The last pinion of a steering servo drives the output gear, so it sees the highest tooth load in the train. Heights are from the thrust face of the lower bearing.

- Bearings: two brass bushes with 2.00 mm bores, 3 mm long, thrust faces at 0 and 7.6 mm. The shaft may reach from -3.0 to 11.9 mm.
- Output gear: 52 teeth, module 0.3, 20 degrees, shift -0.4, 9.3 mm away, face from 0.15 to 5.15 mm. Reduction 5.2.
- Driving wheel: brass, 2.2 mm thick, from 5.35 to 7.55 mm. Its bore has ten grooves, 3.4 mm across, shaped to the pinion's own tooth flanks.
- Load: 0.47 N m, or 314 N at the teeth, both ways.
- About 750 rpm unloaded, greased.

Make 20,000 a year.

Ten teeth give 5.2 to 1. At the standard centre distance the gear's shift of -0.4 asks for +0.4 here. The roots then lie at 2.49 mm. A bore for a separate 1.5 mm pin would leave under 0.5 mm beneath teeth that carry 314 N, so pinion and shaft are one solid piece.

It is turned from stainless 420, hobbed, hardened and ground. The journals are 1.98 mm, thinner than the tooth roots, so the hob passes clear of them. They have 0.02 of play in the bushes. The lower one takes up to 230 N and bends at its shoulder with 230 x 1.43 / 0.76 = 430 MPa, which the hardened steel bears.

Full teeth run for 5.3 mm. Above them the same teeth are ground down to 3.43 mm over 2.2 mm, to press into the wheel's grooves by 0.03. The shaft is 14.6 mm long.

The model, in CadQuery:

```python
"""Fourth pinion. Z = 0 is the shaft's lower end, 2.85 mm below the thrust face of the lower bush."""

import math
import cadquery as cq

SMALL_LEAD_IN = 0.2
EDGE = 0.1
BACKLASH = 0.01  # taken off each gear's teeth
PRESSURE_ANGLE = 20
MODULE = 0.3  # the finest hob; all five meshes share it
TEETH, SHIFT = 10, 0.4
GEAR_PLAY = 0.02  # of the journals in their bushes
PRESS = 0.03
# heights from the servo's underside; the lower bush's thrust face is at 14.65
LOW, HIGH = 14.7, 22.2
WHEEL_LOW = 20
HUB = 3.4
PIN, PIN_LENGTH, PIN_FOOT = 2, 14.6, 11.8
PRESSURE = math.radians(PRESSURE_ANGLE)

tip = MODULE * (TEETH + 2 + 2 * SHIFT) / 2
root = tip - 2.25 * MODULE
base = MODULE * TEETH / 2 * math.cos(PRESSURE)


def polar(radius, angle):
    return radius * math.cos(math.radians(angle)), radius * math.sin(math.radians(angle))


def involute(angle):
    return math.tan(angle) - angle


def half_tooth(radius):
    """Half the angle that a tooth takes at that radius."""
    roll = math.acos(min(1, base / radius))
    tooth = MODULE * (math.pi / 2 + 2 * SHIFT * math.tan(PRESSURE)) - BACKLASH
    return math.degrees(tooth / (MODULE * TEETH) + involute(PRESSURE) - involute(roll))


def tooth_gaps(length):
    """All the gaps of an involute gear whose first tooth points along +X."""
    middle = 180 / TEETH

    def flank_point(radius, side):
        return polar(radius, middle + side * (middle - half_tooth(radius)))

    radii = (base, 0.6 * base + 0.4 * tip, tip + 0.01)
    right = [flank_point(r, -1) for r in radii]
    left = [flank_point(r, 1) for r in radii]
    gap = (
        cq.Workplane("XY")
        .moveTo(*flank_point(root, -1))
        .lineTo(*right[0])
        .threePointArc(right[1], right[2])
        .lineTo(*polar(tip + MODULE, middle))
        .lineTo(*left[2])
        .threePointArc(left[1], left[0])
        .lineTo(*flank_point(root, 1))
        .close()
        .extrude(length)
        .val()
    )
    return cq.Workplane("XY").polarArray(0, 0, 360, TEETH).eachpoint(lambda loc: gap.moved(loc))


def shaft_outline():
    """The turned outside of pinion 4 with its two journals, (radius, z) from the lower end."""
    journal, hub = (PIN - GEAR_PLAY) / 2, (HUB + PRESS) / 2
    low, shoulder, high = LOW - PIN_FOOT, WHEEL_LOW - PIN_FOOT, HIGH - PIN_FOOT
    return [
        (journal - SMALL_LEAD_IN, 0),
        (journal, SMALL_LEAD_IN),
        (journal, low),
        (tip - EDGE, low),
        (tip, low + EDGE),
        (tip, shoulder),
        (hub, shoulder),  # the teeth of the hub are turned down to drive the wheel
        (hub, high - EDGE),
        (hub - EDGE, high),
        (journal, high),
        (journal, PIN_LENGTH - SMALL_LEAD_IN),
        (journal - SMALL_LEAD_IN, PIN_LENGTH),
    ]


pinion = (
    cq.Workplane("XZ")
    .polyline([(0, 0), *shaft_outline(), (0, PIN_LENGTH)])
    .close()
    .revolve(360, (0, 0, 0), (0, 1, 0))
    .cut(tooth_gaps(PIN_LENGTH))
)

result = pinion
```
